Design the load deck of a mobile robot that also carries a small arm. The origin is the deck's centre.
- It rests on two flanges along its long edges, 256 mm apart inside and 316 mm outside, with M4 threads at x = ±183 and ±305, y = ±141. Between x = ±80 the flanges reach further in, to y = ±98.
- It is the lid of a closed box, with ribs and electronics inside.
- End walls stand 682 mm apart.
- The arm's foot stands at x = −204, y = −47. Six M6 screws on a 160 mm circle, the first toward +x, pass through the deck into a threaded plate below. Two M4 screws hold that plate, 55 mm either side of the foot's centre in y.
- The arm's cables need a 70 mm passage at the foot's centre.
- Load: 350 N anywhere on the free area, and 52 N m of tilting from the arm.
- Crates slide on the surface, so nothing may stand proud where they go. Users bolt on crate holders with M6.
- At most 4 kg; 100 a year.

Four kilograms rules out steel: a sheet as stiff as 5 mm of aluminium would be about 3.5 mm thick and weigh about 5 kg. The deck is 5 mm 5052 aluminium, under 3 kg, cut by laser and powder coated.

For 350 N in the middle of the 256 mm span, I count a strip as wide as the span. It sees 21 MPa and sags about 0.7 mm. At the foot, the plate below shares the arm's moment.

The outline is 681.4 × 312 mm, which leaves 0.3 mm to each end wall. The ten M4 screws are countersunk, so crates slide over them. Twelve threaded holes are spread over the free area for crate holders, and six plain ones of 6.6 mm match the foot. Each long edge is cut back in a shallow arc.

Plain holes for crate holders wouldn't serve the users: the box below is closed, and to hold all the nuts they would have to lift off the deck with the arm on it. So these twelve holes are 8.75 mm wide and take M6 self-clinching nuts, pressed in from below, where the screws pull them against the deck and nothing stands proud on top. The holes and their lower rims are masked for the powder coating, and the nuts go in afterwards. The electronics begin 18 mm below the deck, so a holder's screws may reach 15 mm below it at most.

The part in FreeCAD (millimetres):

```python
"""Deck. x and y run from its centre, but z runs from the ground: the underside lies at z = 315, the top at 320."""

import math
import FreeCAD as App
import Part
from FreeCAD import Vector

M3, M4, M6 = 3, 4, 6
CLEAR = {M3: 3.4, M4: 4.5, M6: 6.6}  # ISO 273
SUNK_HEAD = {M3: 6.72, M4: 8.96}  # ISO 10642
CLINCH_HOLE = 8.75  # for M6 self-clinching nuts; +0.08 at most
ARM_X, ARM_Y = -204, -47
FOOT_BOLT_R = 80
FOOT_BOLTS = 6
THIN = 2
BOX_X = 341
BOX_Y = 158
BOX_TOP = 315
DECK_T = 5
DECK_Z = BOX_TOP + DECK_T
BOX_BOLT_Y = 141
GRIP_X = 74
GRIP_Y = (131, 103)
DECK_BOLTS = (-305, -183, 183, 305)
DECK_HOLES = [(x, y) for x in (-86, 86, 142) for y in (-71, 71)] + [(x, y) for x in (163, 244) for y in (-117, 0, 117)]
DECK_SMALL_HOLES = [(s * x, 117) for s in (-1, 1) for x in (122, 142)]
DECK_SLOTS, DECK_WINDOW_AT, DECK_WINDOW, DECK_CABLE_D = [(-50, 71), (50, 71)], (314, 31), (22, 118), 70
STIFFENER_BOLTS = [(0, -55), (0, 55)]


def polar(r, angle):
    return r * math.cos(math.radians(angle)), r * math.sin(math.radians(angle))


def circle(r, count, start=0):
    return [polar(r, start + 360 * k / count) for k in range(count)]


def holes(d, z0, z1, spots):
    """Cylinders from z0 to z1 at the spots."""
    return [Part.makeCylinder(d / 2, z1 - z0, Vector(x, y, z0)) for x, y in spots]


def countersinks(size, z, depth, spots):
    """Holes for ISO 10642 screws, from the face at z downward."""
    r = SUNK_HEAD[size] / 2
    cones = [Part.makeCone(0, r, r, Vector(x, y, z - r)) for x, y in spots]
    return cones + holes(CLEAR[size], z - depth, z, spots)


def both(spots):
    """The spots, and the same turned half round."""
    return [*spots, *((-x, -y) for x, y in spots)]


def shifted(spots, by):
    return [(x + by[0], y + by[1]) for x, y in spots]


def prism(edges):
    """A closed outline at the underside, extruded through the deck."""
    return Part.Face(Part.Wire(edges)).extrude(Vector(0, 0, DECK_T))


def rounded_plate(length, width, r, at=(0, 0)):
    """A plate as thick as the deck, with rounded corners, centred at a spot."""
    box = Part.makeBox(length, width, DECK_T, Vector(at[0] - length / 2, at[1] - width / 2, BOX_TOP))
    corners = [e for e in box.Edges if abs(e.CenterOfMass.z - BOX_TOP - DECK_T / 2) < 0.01]
    return box.makeFillet(r, corners)


def slot(length, width, at):
    """A slot along x, centred at a spot."""
    x, y = at
    r = width / 2
    c = length / 2 - r
    a, b = Vector(x - c, y - r, BOX_TOP), Vector(x + c, y - r, BOX_TOP)
    d, e = Vector(x + c, y + r, BOX_TOP), Vector(x - c, y + r, BOX_TOP)
    return prism([
        Part.LineSegment(a, b).toShape(),
        Part.Arc(b, Vector(x + c + r, y, BOX_TOP), d).toShape(),
        Part.LineSegment(d, e).toShape(),
        Part.Arc(e, Vector(x - c - r, y, BOX_TOP), a).toShape(),
    ])


def grip(s):
    """The grip recess in the long edge on side s."""
    a, b = Vector(-GRIP_X, s * GRIP_Y[0], BOX_TOP), Vector(GRIP_X, s * GRIP_Y[0], BOX_TOP)
    c, d = Vector(GRIP_X, s * BOX_Y, BOX_TOP), Vector(-GRIP_X, s * BOX_Y, BOX_TOP)
    return prism([
        Part.Arc(a, Vector(0, s * GRIP_Y[1], BOX_TOP), b).toShape(),
        Part.LineSegment(b, c).toShape(),
        Part.LineSegment(c, d).toShape(),
        Part.LineSegment(d, a).toShape(),
    ])


FOOT_SPOTS = circle(FOOT_BOLT_R, FOOT_BOLTS)
BOX_IN = BOX_Y - THIN
DECK_SPOTS = [(x, y) for x in DECK_BOLTS for y in (-BOX_BOLT_Y, BOX_BOLT_Y)]

deck = rounded_plate(2 * BOX_X - 0.6, 2 * BOX_IN, 2)
cuts = [grip(s) for s in (-1, 1)]
cuts += [rounded_plate(*DECK_WINDOW, 3, at) for at in both([DECK_WINDOW_AT])]
cuts += [slot(16, 8, at) for at in DECK_SLOTS]
cuts += holes(CLINCH_HOLE, BOX_TOP, DECK_Z, DECK_HOLES)  # the nuts are pressed in from below
cuts += holes(CLEAR[M6], BOX_TOP, DECK_Z, shifted(FOOT_SPOTS, (ARM_X, ARM_Y)))
cuts += holes(CLEAR[M3], BOX_TOP, DECK_Z, DECK_SMALL_HOLES)
cuts += holes(DECK_CABLE_D, BOX_TOP, DECK_Z, [(ARM_X, ARM_Y)])
cuts += countersinks(M4, DECK_Z, DECK_T, DECK_SPOTS + shifted(STIFFENER_BOLTS, (ARM_X, ARM_Y)))

result = deck.cut(cuts)
Part.show(result)
```
